- Purpose: holds one end of a hardened 2.5 mm pin in a plastic housing. Two servo gears run on the pin, and their end faces run against the bush.
- Two per servo, the same part at both ends: 60,000 a year.
- Load at stall: up to 325 N sideways at the roof's end, and about 245 N at the plate's.
- Housings: glass-filled nylon, to be pressed with no more than 40 MPa. One is a plate 2.1 mm thick, the other a roof with 2.65 mm of depth. Each has a seat of Ø5.97 mm (H8) for the bush.
- The gears must be held 0.25 mm off the plate, and 0.1 mm off the roof's boss.
- The pin is pushed in by hand at assembly, and drawn out when gears are changed.

Set straight into the nylon, the pin would press it with 325 / (2.5 x 1.5) = 87 MPa, more than twice what is allowed. A bush spreads the load. At Ø6 the same 1.5 mm of effective grip gives 36 MPa in the roof. In the plate the chamfers leave 1.35 mm of grip, and the pressure is 245 / (6 x 1.35) = 30 MPa.

The length is 1.8 mm. In the plate it sits 1.55 mm deep and stands 0.25 mm out, which leaves a closed skin of 0.55 mm beneath. In the roof it sits 1.7 mm deep and stands out 0.1 mm. One length therefore serves both ends, and the bush's own face spaces the gears.

Brass C360 turns quickly from bar and makes a good face for the gears' steel pinions to run against. At the plate an aluminium wheel lies flush with its pinion and touches the bush too, but spur gears put next to no thrust on it. The outside is knurled to hold in the nylon, and measures 0.03 mm more over the knurl than its seat. The bore is reamed to 2.51 mm, so the pin slides in by hand with 0.01 mm of play. All edges have a 0.1 mm chamfer, which leads both the bush and the pin in.

The part in OpenSCAD (millimetres):

```openscad
// Pin bush.

$fn = 96;

pin_d = 2.5;
bore_edge = 0.1;
pin_bush_d = 6.0;  // over the knurl, which is drawn plain
pin_bush_bore = pin_d + 0.01;
bush_length = 1.8;

// A ring standing on z = 0, with all four of its edges chamfered.
module ring(d, bore, length, edge) {
    ro = d / 2;
    ri = bore / 2;
    rotate_extrude()
        polygon([
            [ri + edge, 0],
            [ro - edge, 0],
            [ro, edge],
            [ro, length - edge],
            [ro - edge, length],
            [ri + edge, length],
            [ri, length - edge],
            [ri, edge]
        ]);
}

ring(pin_bush_d, pin_bush_bore, bush_length, bore_edge);
```
